Two control plugs push into twelve bare blade sockets on a circuit board. This part shrouds the sockets, guides the blades and seats the plugs.

Datum: the board's face, at the middle of the row; y along the row, x across.
- Sockets: 3 x 3.8 mm, 8.2 mm high, at x 6.3, y ±5.25 to ±40.25 at 7 mm pitch.
- Plugs: 16 x 44.8 mm, centred at x 0, y ±22.75. Their undersides must seat 9.9 mm above the board.
- Blades, 0.8 x 2.8 mm, stand 7.5 mm out of the plugs, in line with the sockets.
- Each plug has a key, 1.8 x 4 mm and 8 mm long, at x -4: one at y 32.75, the other at y -32.75. A swapped plug must stop before its blades enter.
- Two 2.9 mm screws at x -4, y ±50.
- A third such screw holds the board at x -4, y 0, under the header. Its head is 5.5 mm wide and 2.4 mm high, and must stay clear.

The header is one box over all twelve sockets, 18.4 x 91 mm and 9.9 mm high, so that its roof is the plugs' seat. Glass-filled PA6 keeps it stiff while plugs are pushed in.

The roof is 1.5 mm thick. Over each socket it has a funnel that narrows from 2.8 x 4.8 mm to 1.2 x 3.2 mm, which leaves 0.2 mm round the blade. Below it, each socket stands in its own pocket with about 0.1 mm of play, and 0.2 mm under the roof.

Beside the sockets the box is hollow, for thin walls and room for the keys and the third screw's head. Most walls are 1.25 to 1.5 mm thick, but about 3 mm stays solid between neighbouring sockets and beyond the last ones. The roof has only two key holes, at y 32.75 and -32.75. A swapped plug lands with its key on solid roof, 0.5 mm before its blades arrive.

Two lugs 1.2 mm thick take the screws. All pockets open downwards and all funnels upwards, so the mould needs no slides.

The part in CadQuery (millimetres):

```python
"""Socket header. Shrouds the blade sockets, leads the blades into them and seats the plugs. The origin lies on the board, at the middle of the row of plugs"""

import cadquery as cq

DEPTH = 152
DRAFT = 0.5
BOARD_T = 1.6
CONTROL_Z = 123
CONTROL_TOP = CONTROL_Z + BOARD_T
HEADER_SCREWS = [(-62, 50), (-62, -50)]
PLUG_X, PLUG_PITCH, WAY_PITCH = -58, 45.5, 7
PLUGS = [PLUG_PITCH / 2, -PLUG_PITCH / 2]
WAYS = [WAY_PITCH * (2.5 - i) for i in range(6)]
PLUG_SIDES = (-8, 8)
PLUG_DEPTH = 16
PLUG_BACK = 1.5
BLADE_X = 5.9
BLADE_T = 0.8
BLADE_W = 2.8
KEY_X = -4
KEYS = (10, -10)
SOCKET_X = BLADE_X + BLADE_T / 2
SOCKET_W = 3
HEADER_H, HEADER_WALL, HEADER_LUG = DEPTH - PLUG_DEPTH - PLUG_BACK - CONTROL_TOP, 1.5, 1.2

CONTROL_WAYS = [plug + way for plug in PLUGS for way in WAYS]

room = HEADER_H - HEADER_WALL
screws = [(x - PLUG_X, y) for x, y in HEADER_SCREWS]
sockets = [(SOCKET_X, y) for y in CONTROL_WAYS]
keys = [(KEY_X, y + key) for y, key in zip(PLUGS, KEYS)]
cavity = (PLUG_SIDES[0] + 0.3, SOCKET_X - SOCKET_W)

shroud = (
    cq.Workplane("XY")
    .center(sum(PLUG_SIDES) / 2, 0)
    .rect(PLUG_SIDES[1] - PLUG_SIDES[0] + 2 * 1.2, 2 * PLUG_PITCH)
    .extrude(HEADER_H, taper=DRAFT)
)
lugs = cq.Workplane("XY").pushPoints(screws).rect(8, 10).extrude(HEADER_LUG).edges("|Z").fillet(0.4)
screw_holes = cq.Workplane("XY").pushPoints(screws).circle(3.4 / 2).extrude(HEADER_LUG)

hollow = (
    cq.Workplane("XY")
    .center(sum(cavity) / 2, 0)
    .rect(cavity[1] - cavity[0], 2 * (PLUG_PITCH - HEADER_WALL))
    .extrude(room, taper=DRAFT)
)
middle = cq.Workplane("XY").center(SOCKET_X, 0).rect(SOCKET_W + 0.3, 3.4).extrude(room, taper=DRAFT)
pockets = (
    cq.Workplane("XY")
    .pushPoints(sockets)
    .rect(SOCKET_W + 0.3, BLADE_W + 1.3)
    .extrude(room, taper=DRAFT)
)

top = cq.Workplane("XY", origin=(0, 0, HEADER_H))
blade_leads = top.pushPoints(sockets).rect(BLADE_T + 2, BLADE_W + 2).extrude(-HEADER_WALL, taper=28)
key_leads = (
    cq.Workplane("XY", origin=(0, 0, HEADER_H))
    .pushPoints(keys)
    .rect(3.4, 5.6)
    .extrude(-HEADER_WALL, taper=15)
)

result = (
    shroud.union(lugs)
    .cut(screw_holes)
    .cut(hollow)
    .cut(middle)
    .cut(pockets)
    .cut(blade_leads)
    .cut(key_leads)
)
```
